Two compound gears of a small servo turn on one fixed pin, held at both ends in aluminium. Heights are from the floor of the lower hole.

- Lower hole: blind, mouth at 3.12 mm, flared over its last 0.3 mm. The pin must stay fixed here.
- Upper hole: from 9.1 mm to its blind end at 11.1 mm, with a 0.2 mm flare at the mouth. This section is lifted off for service.
- Holes and gear bores will be cut to suit your diameter. The thinner pinion is 2.31 mm across its tooth roots and needs at least 0.45 mm of metal round its bore.
- Gears need 0.02 mm of running play.
- Side loads at stall, taken as acting the same way: 155 N at 7.73 mm, 69 N at 5.56 mm, 25 N at 4.24 mm and 9 N at 3.47 mm.
- Greased, up to about 2,300 rpm.
- 3,000 a year.

The pinion sets the ceiling: 2.31 less twice 0.45 allows a 1.41 mm bore. I take 1.4 mm, and with 0.02 mm of play the pin is 1.38 mm.

Between the flares the span is 6.48 mm. Taken as simply supported, the loads bend the pin with about 240 N mm. Its section modulus is 0.258 mm³, so the stress is some 930 MPa. Soft steel would bend, but hardened 100Cr6 holds it with room to spare. A 1.08 mm pin would see about 1,940 MPa, too near the limit.

It is cut from wire, hardened and centreless ground, which gives one true diameter for press, push fit and running surface. At 11 mm long it stands on the lower floor and stops 0.1 mm short of the upper one, so the case closes on its own joint. The foot has a 0.1 mm chamfer for pressing in. The tip has 0.2 mm, to find the upper hole.

CAD program (FreeCAD, mm):

```python
"""Large gear pin."""

import FreeCAD as App
import Part
from FreeCAD import Vector

GEAR_BORES = [1.1, 1.4] * 2  # 1.4 is for this pin, which carries 258 N at stall if all side loads act the same way
PIN_PLAY = 0.02
PIN_DIAMETERS = [bore - PIN_PLAY for bore in GEAR_BORES[:2]]
PIN_LENGTHS = [8, 11]
PIN_EDGE = 0.1
PIN_TIP = 0.2
d = PIN_DIAMETERS[1]
length = PIN_LENGTHS[1]

pin = Part.makeCylinder(d / 2, length)
pin = pin.makeChamfer(PIN_EDGE, [e for e in pin.Edges if abs(e.CenterOfMass.z) < 1e-4])
pin = pin.makeChamfer(PIN_TIP, [e for e in pin.Edges if abs(e.CenterOfMass.z - length) < 1e-4])

result = pin
Part.show(result)
```
